A spun can hangs round a hydraulic motor on a subsea saw. It is 3 mm thick and weighs about 0.6 kg. Two posts hold it up by its bottom; please design the post.

Measured down from the motor's mounting face, the inside of the can's bottom is at 133 mm. At the top there is an M8 thread, 27 mm deep, in the aluminium housing. At the bottom an M8 x 20 screw comes up through the can. The motor's flange and its port block both begin 9 mm from the post's axis.

The can is flooded with sea water. It comes off whenever the motor or its hoses are serviced, and the post must come out too, with simple tools. Apart from knocks there is no load but the can's weight. Make 48 a year.

The job is a slender distance piece with a male thread above and a female one below. At 14 mm across it leaves 2 mm to the motor's flange and port block, and still has 3 mm of wall round the M8 thread in its lower end.

It is 133 mm long between its shoulders, so the can's bottom is drawn up against its end. The stud is 22 mm long, which the 27 mm thread takes with room to spare. An undercut 6 mm across at the stud's root lets the shoulder seat flat on the housing. The lower thread is 22 mm deep, and the screw enters it by 17.

A 5 mm cross hole, 95 mm down, takes a tommy bar, so the post needs no flats for a spanner. I turn the post from 316 stainless bar, since it stands in sea water and its threads are undone often. The stud must be coated with marine anti-seize paste each time it goes in: bare stainless, wet with sea water, corrodes the housing's aluminium thread until the post seizes.

The part in build123d (millimetres):

```python
"""Can post. Screws into the motor housing, whose face is z = 0, and carries the can's bottom. It is drawn upside down: z runs down from that face."""

import math
from build123d import *

RIGHT = (1, 0, 0)
G18, G14, G38, G12 = 9.73, 13.16, 16.66, 20.96
PITCH = {6: 1, 8: 1.25, 10: 1.5, 12: 1.75, 16: 2, G18: 0.907, G14: 1.337, G38: 1.337, G12: 1.814}
TAP_DRILL = {6: 5, 8: 6.8, 10: 8.5, 12: 10.2, 16: 14, G18: 8.8, G14: 11.8, G38: 15.25, G12: 19}
STUD_RELIEF = 4
CARRIAGE_Z = 890
CARRIAGE_T = 25
BOW_Z = CARRIAGE_Z + CARRIAGE_T
BOW_T = 10
BOW_FLOOR = BOW_Z + BOW_T
MOTOR_Z = BOW_FLOOR
CAN_H = 126
CAN_T = 3
CAN_POST_D, CAN_STUD, TOMMY_D, TOMMY_Z = 14, 22, 5, 95


def facing(point, way, across=None):
    """A place whose z axis points along way."""
    return Plane(point, x_dir=across, z_dir=way).location


def corner(before, at, after):
    """Where the radius of a corner (x, y, r) starts, its middle and its end."""
    a, b, c = (Vector(*p[:2]) for p in (before, at, after))
    if len(at) < 3:
        return b, None, b
    u, v = (a - b).normalized(), (c - b).normalized()
    half = math.acos(u.dot(v)) / 2
    return b + u * at[2] / math.tan(half), b + (u + v).normalized() * at[2] * (1 / math.sin(half) - 1), b + v * at[2] / math.tan(half)


def joined(arcs):
    """The face inside arcs (start, middle, end) and the lines between them."""
    with BuildSketch() as flat:
        with BuildLine():
            for (start, middle, end), following in zip(arcs, arcs[1:] + arcs[:1]):
                if middle is not None:
                    ThreePointArc(start, middle, end)
                if (following[0] - end).length > 0.001:
                    Line(end, following[0])
        make_face()
    return flat.sketch


def outline(corners):
    """A polygon; a third number rounds that corner."""
    return joined([corner(corners[k - 1], at, corners[(k + 1) % len(corners)]) for k, at in enumerate(corners)])


def section(profile):
    """A lathe profile (r, z), ready to revolve about z."""
    return Plane.XZ * outline(profile)


def tapped(d, depth):
    """A blind thread with its drilled run-out, at each current location."""
    Hole(d / 2, depth)
    Hole(TAP_DRILL[d] / 2, depth + math.ceil(3 * PITCH[d]))


r, length = CAN_POST_D / 2, MOTOR_Z - BOW_Z + CAN_H - CAN_T
stud = [(0, -CAN_STUD), (3, -CAN_STUD), (4, 1 - CAN_STUD), (4, -STUD_RELIEF), (3, -STUD_RELIEF), (3, 0)]
with BuildPart() as post:
    revolve(section([*stud, (r - 0.5, 0), (r, 0.5), (r, length - 0.5), (r - 0.5, length), (0, length)]), Axis.Z)
    with Locations((0, 0, length)):
        tapped(8, CAN_STUD)
    with Locations(facing((r, 0, TOMMY_Z), RIGHT)):
        Hole(TOMMY_D / 2)

result = post.part
```
